A humanoid stage robot has an open window in the front of its chest shell, and a coloured dome should fill the view behind it. Coordinates in mm start on the waist's bending axis: x forward, y left, z up.

The window is 138 wide. In the middle it is open from z 22 to z 97, and the shell's outer skin there lies at about x 94, which the dome should not pass. From the middle, the window's lower edge falls to z 6 at both sides. Inside the shell, above the window, two posts end at x 56, at y ±16 and z 116. They look backward and take 2.9 mm tapping screws. When the robot bends its waist by 20°, a corner of the metal frame below rises to x 69, z 6. The dome carries only its own weight, through quick moves. Two are made a year.

The dome is part of a sphere of 53 mm radius, centred at x 38, z 50. It reaches x 91, just behind the skin, and its rim at x 52 is 102 mm across. At its widest that alone would leave a gap of 18 mm to each side of the window, and the robot's inside would show through both gaps. So the rim has a flat brim on both sides, 2.5 mm thick from x 52 forward, that reaches out to y ±75, 6 mm past the window. The brim goes up to z 75, above which the dome is wider than the window. It goes down to z 10, 4 mm higher than the frame's corner rises, and beyond y ±46, where it passes beside the waist's frame, to z 3. That is at least 2.5 mm below the window's lower edge all along, so dome and brim fill the view from straight ahead.

A full circle would reach down to z -1, where the waist's frame swings. The dome is therefore cut off level at z 14, 8 mm above the corner that rises there. Seen from straight ahead, the window's lower edge hides the cut: it lies 8 mm higher in the middle, but only 3 mm higher at the cut's ends, at y ±35, where the brim goes on below it.

It hangs from one tab, 48 mm wide and 4 mm thick, that rises behind the shell to z 124. Two 3.4 mm holes meet the posts, and the screws go in from behind, so none shows.

A 2.5 mm wall is enough for a piece that carries only itself. Printed in PA12 and painted, it needs no mould.

The part in OpenSCAD (millimetres):

```openscad
// Belly dome.

$fn = 120;
eps = 0.01;

CLEAR_M3 = 3.4;  // ISO 273, medium

WALL = 2.5;
POST_FLOOR = 4;

DOME_CENTRE = [38, 0, 50];
DOME_R = 53;
DOME_RIM = 52;
DOME_LOW = 14;

// closes the view beside the dome
BRIM_WIDE = 150;
BRIM_LOW = 3;
BRIM_HIGH = 75;
BRIM_RADIUS = 6;
BRIM_NOTCH = [92, 10];  // width, height of its upper edge

DOME_POSTS = [[16, 116], [-16, 116]];
POST_WIDE = 48;
POST_LOW = DOME_CENTRE[2] + 30;
POST_HIGH = DOME_POSTS[0][1] + 8;
POST_RADIUS = 7;

// Extrudes an outline (y, z) along x.
module forward(start, end)
    translate([start, 0, 0])
        rotate([90, 0, 90])
            linear_extrude(end - start)
                children();

// The part of a ball about the dome's centre that lies in front of x = start.
module cap(r, start)
    translate(DOME_CENTRE)
        rotate([0, 90, 0])
            rotate_extrude()
                intersection() {
                    circle(r);
                    translate([0, start - DOME_CENTRE[0]])
                        square(2 * r);
                }

module skin()
    difference() {
        cap(DOME_R, DOME_RIM);
        translate([DOME_RIM - 1, -DOME_R, DOME_LOW - DOME_R])
            cube([DOME_R, 2 * DOME_R, DOME_R]);
    }

module brim()
    difference() {
        offset(r = BRIM_RADIUS)
            offset(delta = -BRIM_RADIUS)
                translate([-BRIM_WIDE / 2, BRIM_LOW])
                    square([BRIM_WIDE, BRIM_HIGH - BRIM_LOW]);
        translate([-BRIM_NOTCH[0] / 2, BRIM_LOW - 1])
            square([BRIM_NOTCH[0], BRIM_NOTCH[1] - BRIM_LOW + 1]);
    }

module post_tab()
    hull() {
        translate([-POST_WIDE / 2, POST_LOW])
            square([POST_WIDE, 1]);
        for (side = [1, -1])
            translate([side * (POST_WIDE / 2 - POST_RADIUS), POST_HIGH - POST_RADIUS])
                circle(POST_RADIUS);
    }

difference() {
    union() {
        skin();
        forward(DOME_RIM, DOME_RIM + WALL) brim();
        forward(DOME_RIM, DOME_RIM + POST_FLOOR) post_tab();
    }
    // room
    cap(DOME_R - WALL, DOME_RIM - eps);
    forward(DOME_RIM - eps, DOME_RIM + POST_FLOOR + eps)
        for (spot = DOME_POSTS)
            translate(spot)
                circle(d = CLEAR_M3);
}
```
